Round the negative plug on a blotting unit's acrylic lid, a guard must keep fingers off the metal at the plug's foot while a lead is on, and keep spilt buffer out of the 7 mm hole below it. Heights count from the lid's top face: the plug's hexagon, 6 mm across flats, reaches 3 mm; the lead's socket sits on it with a nose 10 mm across, up to a shoulder 18 mm across at 17 mm. The lid offers a round seat 22.2 mm wide and 1 mm deep, the plug may stand 0.5 mm off its centre, and 200 guards are needed a year.

With the lead on, the hexagon is the only metal left bare, so the guard is a short tube that closes round the socket's nose. It is turned, bored and parted from clear acrylic rod, which cements to the lid and needs no mould.

The 22 mm outside drops into the seat with 0.1 mm a side for cement. The bore is 11 mm. That leaves 0.5 mm round the nose, which is far too narrow for a finger but also too tight for the lead: the plug's offset of 0.5 mm and the guard's 0.1 mm of play in its seat can add up to 0.6 mm, and the nose then catches on the guard. The bore must grow to 11.5 mm. That leaves 0.75 mm all round and at most 1.35 mm on one side, still too narrow for a finger.

The tube is 11 mm long with 1 mm sunk in the lid, so it stands 10 mm high. It covers the hexagon and the lowest 7 mm of the nose, and it stops 7 mm below the shoulder, so it cannot hold the socket up. Spilt buffer on the lid meets a cemented wall before it reaches the hole. The mouth is stepped to 16 mm for 2 mm of depth, and the outer top edge has a 0.5 mm chamfer.

The model, in CadQuery:

```python
"""Collar. Origin: the middle of its underside, 1 mm below the lid's top face."""

import cadquery as cq

COLLAR_D, COLLAR_H, COLLAR_BORE = 22, 11, 11
COLLAR_STEP_D, COLLAR_STEP_H, COLLAR_EDGE = 16, 2, 0.5

result = (
    cq.Workplane("XY")
    .circle(COLLAR_D / 2)
    .extrude(COLLAR_H)
    .faces(">Z")
    .edges()
    .chamfer(COLLAR_EDGE)
    .faces(">Z")
    .workplane(origin=(0, 0, COLLAR_H))
    .cboreHole(COLLAR_BORE, COLLAR_STEP_D, COLLAR_STEP_H)
)
```
